Closes the lower back of a show figure with a short, rounded tail.

- Datum: the rear face of the back panel; heights are from the floor. The panel is foam and starts at 240 mm.
- Between two side panels whose inner faces are 448 mm apart. Their edges run through these points (behind the datum, height): (0, 362), (76, 311), (94, 280), (68, 240), with the last three rounded by 30, 24 and 16 mm. The tail follows them.
- A service hatch begins at 370 mm and must come off to the rear.
- Fixed for good.
- Children lean and sit against it, so it must be soft.
- Rain runs down onto it from the back.
- Weight counts: the figure is carried by hand.
- 20 a year.

Soft, weatherproof and only 20 a year points to routed foam: closed-cell EVA, 150 kg/m³, sealed, painted and glued to the back panel.

The section follows the side panels' edges and fills the 448 mm between them. Its top is at 356 mm, 14 mm below the hatch. There the slope would run out to a feather edge against the panel, which would tear, so I start it with a flat 12 mm deep. If this flat were level, rain from the back would stand on the glue seam, so it falls by 2 mm to the rear, from 356 to 354 mm.

From the front I rout a hollow of 400 x 66 mm, 46 mm deep. It takes out 1.2 litres, about 0.18 kg. What remains is at least 10 mm thick over the hollow and much more at the rear, where people lean. Round the hollow there is a glue face 24 mm wide at the ends, 37 mm at the top and 13 mm at the bottom.

The part in FreeCAD (millimetres):

```python
"""Tail. x runs across from the middle, y to the rear, z up from the floor; the back panel's rear face is at y = 110."""

import math
import FreeCAD as App
import Part
from FreeCAD import Vector

BODY_X, FLANK_LIP = 230, 6
PANEL_X = BODY_X - FLANK_LIP
BACK_Y = 110
TAIL = ((BACK_Y, 362), (186, 311, 30), (204, 280, 24), (178, 240, 16))
TAIL_STEP, TAIL_FALL = 12, 2  # depth of the flat at the top, and its fall to the rear, which keeps rain off the glue seam
TAIL_HOLLOW = (400, 66, 46)


def outline(corners, x):
    """A polygon through (y, z) or (y, z, radius of that corner), upright at that x."""
    points, turns = [Vector(x, c[0], c[1]) for c in corners], []
    for k, corner in enumerate(corners):
        here, radius = points[k], corner[2] if len(corner) > 2 else 0
        before = (points[k - 1] - here).normalize()
        after = (points[(k + 1) % len(points)] - here).normalize()
        half = before.getAngle(after) / 2
        reach = radius / math.tan(half)
        middle = here + (before + after).normalize() * (radius / math.sin(half) - radius)
        turns.append((here + before * reach, middle, here + after * reach))
    edges = []
    for (start, middle, end), following in zip(turns, [*turns[1:], turns[0]]):
        if (end - start).Length > 1e-6:
            edges.append(Part.Arc(start, middle, end).toShape())
        edges.append(Part.LineSegment(end, following[0]).toShape())
    return Part.Face(Part.Wire(edges))


top = TAIL[0][1] - 8
profile = outline([(BACK_Y, top + TAIL_FALL), (BACK_Y + TAIL_STEP, top), *TAIL[1:], (BACK_Y, TAIL[-1][1])], -PANEL_X)
tail = profile.extrude(Vector(2 * PANEL_X, 0, 0))

width, height, depth = TAIL_HOLLOW
hollow = Part.makeBox(width, depth, height, Vector(-width / 2, BACK_Y, TAIL[2][1] + 6 - height / 2))
hollow = hollow.makeFillet(15, [e for e in hollow.Edges if abs(e.Length - depth) < 1e-6])
tail = tail.cut(hollow)

result = tail
Part.show(result)
```
